Right side plate of a hand-worked 6 kV switch in a kiosk substation; 120 a year. Datum: x outward from the rails' ends, y rearward from their front, z up from the floor.

- Three rails, 80 high, 30 deep: z = 754, 1144, 1529.
- Shaft bushes, 25.05 mm outside: (y, z) = (50, 1336), (-164, 481).
- Stop pins, 20 mm: (111, 1358), (-11, 1358); 1.4 kN at x = 29.
- Spring anchor, 16 mm: (50, 1086); 450 N at x = 58.
- Rod guides, outside: (-142, 568), (28, 1249).
- Floor bolts M10: x = -19, y = -200 and 90.
- Lever strut, M8: x = -14, y = -260, z = 1186; 0.8 kN.

Cams turn beyond x = 14. Live metal begins at x = -145 and also crosses above at z = 1716; keep 90 mm away. Slings lower the finished switch into place.

One plate has to hold the bearings, stops, spring and rails in line, and be bolted down. It is laser-cut from 4 mm DC01 sheet and folded to a shallow pan, 410 x 1596 mm.

The front edge lies at y = -260, where the strut arrives. The rear edge, at y = 150, leaves 29 mm behind the rearmost stop hole.

Flanges 40 mm deep on all four sides stiffen the plate, since the stops and the spring are loaded far outside it: 1.4 kN x 0.027 m = 38 N m at a stop, 450 N x 0.056 m = 25 N m at the anchor. The bottom flange takes the floor bolts and the front one the strut's bolt. They end 109 mm from live metal, and the top edge stays 120 mm below the crossing bar.

The bush seats are reamed to 25 mm after folding and stay bare, because the bushes are pressed in. Holes for the welded pins are 0.2 mm larger than the pins. A 40 mm hole near the top takes the sling.

CAD program (CadQuery, mm):

```python
"""Right cheek.

x runs rearward, as the brief's y; z runs up from the floor; y runs inward from the outer face, so it is 4 less the brief's x.
The heights of the shafts, the lever and the top are given from the ground; FLOOR_Z is taken off them.
"""

from math import acos, cos, degrees, radians, sin
import cadquery as cq

BASE_H = 100
FLOOR_T = 4
FLOOR_Z = BASE_H + FLOOR_T
POST_H = 120
BAR_T = 8
FACE_Y = -POST_H - BAR_T  # front of the switch's live bars
CONTACT_UP = 36
BLADE_PIVOT = (FACE_Y - CONTACT_UP, 1280)
MAIN_SHAFT, EARTH_SHAFT = (50, 1440), (BLADE_PIVOT[0], 585)
BUSH_D = 25
CHEEK_X, CHEEK_T, CHEEK_FLANGE, CHEEK_Y, CHEEK_TOP = 370, 4, 40, (-260, 150), 1700
CHEEK_FOOT_IN, CHEEK_FOOT_Y, SLING_HOLE_D = 23, (-200, 90), 40
CRANK_W = 36
CRANK_ANGLE = 45
THROW = 90
STOP_R, STOP_D = 65, 20
ANCHOR_R = 250
ANCHOR_D = 16
MAIN_LEVER_Z = 1320
STRUT_BOLT = (356, -30)
CLEAR = {4: 4.5, 5: 5.5, 6: 6.6, 8: 9, 10: 11, 12: 13.5}


def pan(x0, x1, z0, z1, depth, t):
    """A face at y = 0 with four flanges toward +y and relieved corners."""
    zone, gap = 2 * t + 0.5, t + 0.2
    width, height = x1 - x0, z1 - z0
    x, z = (x0 + x1) / 2, (z0 + z1) / 2
    on_y = (True, False, True)  # boxes stand on their workplane's origin in y

    # face with the bends at z0 and z1
    inside = (
        cq.Workplane("XY", origin=(x, t, z))
        .box(width - 2 * zone, depth - t, height - 2 * t, centered=on_y)
        .edges("|X and <Y").fillet(t)
    )
    ends = (
        cq.Workplane("XY", origin=(x, 0, z))
        .box(width - 2 * zone, depth, height, centered=on_y)
        .edges("|X and <Y").fillet(2 * t)
        .cut(inside)
    )

    # face with the bends at x0 and x1
    inside = (
        cq.Workplane("XY", origin=(x, t, z))
        .box(width - 2 * t, depth - t, height - 2 * zone, centered=on_y)
        .edges("|Z and <Y").fillet(t)
    )
    sides = (
        cq.Workplane("XY", origin=(x, 0, z))
        .box(width, depth, height - 2 * zone, centered=on_y)
        .edges("|Z and <Y").fillet(2 * t)
        .cut(inside)
    )

    # flanges run on into the corners beyond the bends
    end_flanges = (
        cq.Workplane("XY", origin=(x, zone, z))
        .pushPoints([(0, 0, -(height - t) / 2), (0, 0, (height - t) / 2)])
        .box(width, depth - zone, t, centered=on_y)
    )
    side_flanges = (
        cq.Workplane("XY", origin=(x, zone, z))
        .pushPoints([(-(width - t) / 2, 0), ((width - t) / 2, 0)])
        .box(t, depth - zone, height - 2 * gap, centered=on_y)
    )
    return ends.union(sides).union(end_flanges).union(side_flanges)


def polar(radius, angle, about=(0, 0)):
    return about[0] + radius * cos(radians(angle)), about[1] + radius * sin(radians(angle))


STOP_OFF = 90 - degrees(acos((CRANK_W + STOP_D) / 2 / STOP_R))
STOP_PINS = [polar(STOP_R, CRANK_ANGLE - STOP_OFF), polar(STOP_R, CRANK_ANGLE + THROW + STOP_OFF)]
ANCHOR = (0, -ANCHOR_R)

pins = [(MAIN_SHAFT[0] + y, MAIN_SHAFT[1] + z - FLOOR_Z) for y, z in (*STOP_PINS, ANCHOR)]

face_holes = (
    cq.Workplane("XZ")
    .pushPoints([(y, z - FLOOR_Z) for y, z in (MAIN_SHAFT, EARTH_SHAFT)])
    .circle(BUSH_D / 2).extrude(-CHEEK_T)
    .pushPoints(pins[:2])
    .circle((STOP_D + 0.2) / 2).extrude(-CHEEK_T)
    .pushPoints(pins[2:])
    .circle((ANCHOR_D + 0.2) / 2).extrude(-CHEEK_T)
    .pushPoints([(sum(CHEEK_Y) / 2, CHEEK_TOP - FLOOR_Z - SLING_HOLE_D - 10)])
    .circle(SLING_HOLE_D / 2).extrude(-CHEEK_T)
)
strut_hole = (
    cq.Workplane("YZ", origin=(CHEEK_Y[0], 0, 0))
    .center(CHEEK_X + CHEEK_T - STRUT_BOLT[0], MAIN_LEVER_Z + STRUT_BOLT[1] - FLOOR_Z)
    .circle(CLEAR[8] / 2).extrude(CHEEK_T)
)
foot_holes = (
    cq.Workplane("XY")
    .pushPoints([(y, CHEEK_FOOT_IN) for y in CHEEK_FOOT_Y])
    .circle(CLEAR[10] / 2).extrude(CHEEK_T)
)

result = (
    pan(*CHEEK_Y, 0, CHEEK_TOP - FLOOR_Z, CHEEK_FLANGE, CHEEK_T)
    .cut(face_holes)
    .cut(strut_hole)
    .cut(foot_holes)
)
```
